This upright side of a toy solar car holds its motor and joins four plates, each 3 mm thick. Datum: lower edge on the floor, midway between the axles; y rearward, h up.
- Floor: slots 25.9 x 3 mm at y = -30 and 42.5.
- Motor: 24.4 mm can, axis at y = 42.5, h = 11.4 (the floor is cut away beneath it), pushed in from outside by hand (70 N at most) and held without glue.
- The bonnet line falls forward at 17° from y = 27, h = 32.5. A nose plate lies on it, slot 9.9 x 3 mm at y = -58.6. A bearer 15 mm long lies flush under it, slot 5.9 x 3 mm, its top centred at y = -27.5, h = 15.8.
- Spoiler: underside at h = 38.5, slot 6.4 x 3 mm at y = 41.5; it presses down with 25 N.
- Two 1 mm leads, 1.6 mm apart, pass through at y = 13, h = 9.5.

We need 20,000 a year.

All slots are 3 mm wide, so the wall is 3 mm MDF, and the laser cuts outline, tabs and holes in one go. Each tab is 0.1 mm longer than its slot and has rounded corners to lead it in.

The motor's hole is the hard part. A plain round hole tight enough to hold the can would press all round, and only 2.2 mm of board lies behind it and 2.1 mm under it, in the foot. So the hole is 24.6 mm, clear of the can, with three flats 12.15 mm from its centre. They crush by 0.05 mm each and stand away from both thin places. The feet are 26 mm long, which also keeps their corners away from the flats.

The bearer's notch is 15.6 mm long, for 0.6 mm of play, with a 6 mm tab in its middle that does the locating. An arc of 16 mm radius joins the bonnet line to the fin under the spoiler. The leads get a 3 mm hole.

CAD program (build123d, mm):

```python
"""Right wall."""

from math import cos, hypot, radians, sin, sqrt
from build123d import *

T = 3  # MDF, measured for each batch
TAB_LEAD = 0.6  # radius on a tab's corners, its lead-in
TAB_PROUD = 0.5  # the tabs stand so far out of nose plate and spoiler
WHEELBASE = 98
WHEEL_D = 30
AXLE_Y = WHEELBASE / 2
AXLE_Z = WHEEL_D / 2
AXLE_D = 2  # toy axle wire
AXLE_HOLE = 2.3  # dry bearing in the rail
FLOOR_TOP = 19.5
WALL_FRONT, WALL_REAR = -70.5, 57
WALL_H = 38.5
WALL_TIP_R, WALL_REAR_R = 1.2, 10
SLOPE = 17
KINK_Y, KINK_H = 27, 32.5  # where the slope meets the fin
FIN_Y, FIN_R = 36.5, 16  # front of the fin's top, and the arc that rises to it
FOOT_L = 26  # tabs into the floor, so long that their corners stand clear of the motor's seat
FOOT_FRONT_Y = -30  # the rear one lies under the motor
LEAD_HOLE_D, LEAD_HOLE_Y, LEAD_HOLE_H = 3, 13, 9.5
NOSE_TAB_L, NOSE_TAB_S = 10, -89.5
BEARER_L = 15
BEARER_S = -57
BEARER_TAB_L = 6
BEARER_PLAY = 0.6  # in the walls' notches
FIN_TAB_L, FIN_TAB_Y = 6.5, 41.5
MOTOR_D = 24.4
MOTOR_PLAY, MOTOR_TIGHT = 0.2, 0.1  # the wall's hole clears the can, but for flats that crush on it
SEAT_FLATS, SEAT_FLAT_ANGLE = 3, 75  # none lies on the thin webs behind and under the hole
MOTOR_Y = 42.5
MODULE = 0.5
PINION_TEETH, GEAR_TEETH = 17, 51
MESH_PLAY = (AXLE_HOLE - AXLE_D) / 2  # on the centre distance: the body settles so far onto the axle
CENTRES = MODULE * (PINION_TEETH + GEAR_TEETH) / 2 + MESH_PLAY
MOTOR_Z = AXLE_Z + sqrt(CENTRES**2 - (AXLE_Y - MOTOR_Y) ** 2)


def polar(r, angle):
    return r * cos(radians(angle)), r * sin(radians(angle))


def corners(sketch, *points):
    """The sketch's vertices that lie at these points."""
    return [v for v in sketch.vertices() if any(hypot(v.X - x, v.Y - y) < 0.01 for x, y in points)]


def on_slope(s, above=0):
    """A point of the wall's outline: s up the slope from the kink, and so far above it."""
    (ay, ah), (by, bh) = polar(s, SLOPE), polar(above, SLOPE + 90)
    return KINK_Y + ay + by, KINK_H + ah + bh


def tab_sketch(length, height, lead=TAB_LEAD):
    """A tab that rises from y = 0, with its free corners rounded."""
    with BuildSketch() as tab:
        Rectangle(length, height, align=(Align.CENTER, Align.MIN))
        fillet(tab.vertices().group_by(Axis.Y)[-1], lead)
    return tab.sketch


def wall_sketch():
    """Both walls' outline: x runs rearward, y up from the floor."""
    tip = [(WALL_FRONT, 0), on_slope((WALL_FRONT - KINK_Y) / cos(radians(SLOPE)))]
    foot = tab_sketch(FOOT_L, T)
    nose_tab = tab_sketch(NOSE_TAB_L, T + TAB_PROUD)
    bearer_tab = tab_sketch(BEARER_TAB_L, T)
    fin_tab = tab_sketch(FIN_TAB_L, T + TAB_PROUD)
    with BuildSketch() as outline:
        with BuildLine():
            Polyline(on_slope(0), tip[1], tip[0], (WALL_REAR, 0), (WALL_REAR, WALL_H), (FIN_Y, WALL_H))
            RadiusArc((FIN_Y, WALL_H), on_slope(0), -FIN_R)
        make_face()
        fillet(corners(outline, *tip), WALL_TIP_R)
        fillet(corners(outline, (WALL_REAR, WALL_H)), WALL_REAR_R)
        with Locations(Location(on_slope(BEARER_S, -T), SLOPE)):
            Rectangle(BEARER_L + BEARER_PLAY, 2 * T, align=(Align.CENTER, Align.MIN), mode=Mode.SUBTRACT)
            add(bearer_tab)
        with Locations(Location(on_slope(NOSE_TAB_S), SLOPE)):
            add(nose_tab)
        with Locations((FIN_TAB_Y, WALL_H)):
            add(fin_tab)
        with Locations(*[Location((y, 0), 180) for y in (FOOT_FRONT_Y, MOTOR_Y)]):
            add(foot)
    return outline.sketch


outline = wall_sketch()
with BuildPart() as wall:
    extrude(outline, T, dir=(0, 0, 1))
    with BuildSketch():
        with Locations((MOTOR_Y, MOTOR_Z - FLOOR_TOP)):
            Circle((MOTOR_D + MOTOR_PLAY) / 2)  # push fit for the can of a size 300 motor
            with PolarLocations((MOTOR_D - MOTOR_TIGHT) / 2, SEAT_FLATS, SEAT_FLAT_ANGLE):
                Rectangle(T, MOTOR_D, align=(Align.MIN, Align.CENTER), mode=Mode.SUBTRACT)
    extrude(amount=T, mode=Mode.SUBTRACT)
    with Locations((LEAD_HOLE_Y, LEAD_HOLE_H, T)):
        Hole(LEAD_HOLE_D / 2)

result = wall.part
```
